After winding, the mouth of each stator slot has to be closed, so that no wire can work out into the rotor's gap or touch the tooth tips.

Distances are from the shaft axis. The tooth tips end at a shoulder at 24 mm, and the opening between them is 2.2 mm wide. A liner 0.25 mm thick covers both slot walls up to that shoulder and runs 3 mm out of the 60 mm stack at each end. Inside the liner the slot is 4.3 mm wide at 24 mm, and each wall spreads by 10° going outward. The copper lies further out and can give way a little.

The piece goes in from one end, over the finished coil. The winding runs at about 107 °C on a 210 V link, and resin fixes everything later. 90,000 are used a year.

A flat strip would close the opening but leave a path for creepage round the liner's edges. A U profile closes both. Its back lies under the tooth tips, and its legs run down inside the liner to 26.6 mm from the axis, a lap of 2.6 mm.

The legs spread by 10° each, like the slot walls, from 4.3 mm at the back to 5.2 mm at their ends. The wedge therefore cannot tip or drop towards the bore.

The wall is 0.5 mm: stiff enough to push 66 mm along a full slot, and thin enough to spare the copper. The corners are rounded, 0.8 mm outside and 0.3 mm inside, so the wall stays even round them. The edges that meet the enamel are those of the leg ends and the saw cuts; they are drawn square, and must be deburred before the wedge goes in. The section never changes, so polyester profile is simply sawn to 66 mm, the length of the liner.

The model, in OpenSCAD:

```openscad
// Slot wedge. Its back lies under the tooth tips, and its legs lie inside the liner.

$fn = 96;

SLOTS = 18;
SLOT_PITCH = 360 / SLOTS;
STACK_L = 60;
STATOR_SLOT = [30.5, 3.5, 24];  // centre and radius of its round bottom, radius of its shoulder

// the wedge is a U that laps the liner
LINER_T = 0.25;
WEDGE_T = 0.5;
WEDGE_LAP = 2.6;
WEDGE_R = 0.3;
CUFF = 3;

WEDGE_END = STATOR_SLOT[2] + WEDGE_LAP;
LINER_L = STACK_L + 2 * CUFF;

// Half the width of a slot between parallel teeth, r from the axis.
function slot_half_width(slot, r, inset = 0) =
    (slot[1] - inset) / cos(SLOT_PITCH / 2) - (slot[0] - r) * tan(SLOT_PITCH / 2);

// The tapered part of a slot on +x, from start to the centre of its round bottom, with rounded corners.
module slot_shape(slot, inset, start, r) {
    centre = slot[0];
    half = slot_half_width(slot, start, inset);
    end_half = slot_half_width(slot, centre, inset);
    offset(r = r) offset(delta = -r)
        polygon([[start, -half], [centre, -end_half], [centre, end_half], [start, half]]);
}

module wedge() {
    linear_extrude(height = LINER_L)
        intersection() {
            difference() {
                slot_shape(STATOR_SLOT, LINER_T, STATOR_SLOT[2], WEDGE_R + WEDGE_T);
                slot_shape(STATOR_SLOT, LINER_T + WEDGE_T, STATOR_SLOT[2] + WEDGE_T, WEDGE_R);
            }
            translate([0, -STATOR_SLOT[1]])
                square([WEDGE_END, 2 * STATOR_SLOT[1]]);
        }
}

wedge();
```
